An air cylinder's piston is made of two identical halves, back to back on the rod. Design the half. z = 0 is the joint, and the pressure face is at z = 9.75 mm.

- **Rod:** 6.96 mm stem. A steel ring of 10 mm outside diameter, with a 0.4 mm corner radius at the stem, presses on the outer face with 4.3 kN.
- **Between the halves:** a magnet ring 28.5 x 20 x 3, which must not be clamped; round it a guide band, 31.75 mm outside, 29 mm inside, 6.8 mm wide; and a 6.5 x 1.5 O-ring on the stem.
- **Seal:** one 32 x 24 x 3.25 lip seal per half, fitted from the pressure face.
- **Face:** a 10 x 2 O-ring seals on it.
- **Barrel:** 32 mm bore, not to be touched by metal.

Air adds 1,448 N at the 18 bar proof. The need is 100,000 a year.

The clamp decides the material. The pressed ring has 28 mm² left outside the bore's 0.5 mm chamfer, so (4.3 + 1.45) kN gives 203 MPa at proof. That is beyond plastics but within 6061-T6, which I turn from bar with the bore and grooves in one holding.

The halves meet on a 19.8 mm hub. It stands 1.6 mm ahead of the step beside the magnet, so the pair leaves 3.2 mm for a 3 mm ring and the clamp force bypasses it. The next step is the band's seat, 29 mm across; two halves make a groove 7 mm wide.

The 31.3 mm land stays 0.35 mm clear of the bore when centred. Beyond it lies the seal's groove, 24 mm across and 3.5 mm wide. The outer rim is only 28.5 mm, so the seal stretches over it easily.

At the joint, a 1.5 mm chamfer in each bore forms a three-cornered room that squeezes the stem's O-ring.

The part in build123d (millimetres):

```python
"""Piston half. z = 0 is the face that meets the other half."""

from build123d import *

STROKE = 25
LENGTH = 94 + STROKE  # the cylinder's, between the outer faces of its two caps
TRAVEL = STROKE + 0.5  # the stroke's tolerance is +2/0
CAP_L = 28
SPIGOT_L = 8
SPIGOT_END = CAP_L + SPIGOT_L
PLAY = 0.1
MOULDED_PLAY = 0.2
BORE_EDGE = 0.5
PISTON_D, PISTON_RIM_D, PISTON_RIM, PISTON_EDGE, PISTON_BORE = 31.3, 28.5, 1.5, 0.3, 7
LIP_GROOVE_D, LIP_GROOVE_W, CORE_RING_SEAT = 24, 3.5, 1.5
BAND_SEAT_D = 29
BAND_W = 6.8
MAGNET_BORE = 20
MAGNET_W = 3
BUFFER_H = 1
PISTON_L = LENGTH - TRAVEL - 2 * (SPIGOT_END + BUFFER_H)


def cylinder(d, start, end, mode=Mode.ADD):
    """A round feature on the z axis of the part being built."""
    with Locations((0, 0, (start + end) / 2)):
        Cylinder(d / 2, abs(end - start), mode=mode)


def rim(builder, d, z):
    """The round edges of diameter d at height z."""
    return builder.edges().filter_by(GeomType.CIRCLE).filter_by(lambda e: abs(e.radius - d / 2) + abs(e.arc_center.Z - z) < 0.001)


face = PISTON_L / 2
with BuildPart() as half:
    cylinder(MAGNET_BORE - MOULDED_PLAY, 0, face)
    cylinder(BAND_SEAT_D, MAGNET_W / 2 + PLAY, BAND_W / 2 + PLAY)
    cylinder(PISTON_D, BAND_W / 2 + PLAY, face - PISTON_RIM - LIP_GROOVE_W)
    cylinder(LIP_GROOVE_D, BAND_W / 2, face)
    cylinder(PISTON_RIM_D, face - PISTON_RIM, face)
    chamfer(rim(half, PISTON_RIM_D, face), PISTON_EDGE)
    cylinder(PISTON_BORE, 0, face, Mode.SUBTRACT)
    chamfer(rim(half, PISTON_BORE, 0), CORE_RING_SEAT)
    chamfer(rim(half, PISTON_BORE, face), BORE_EDGE)

result = half.part
```
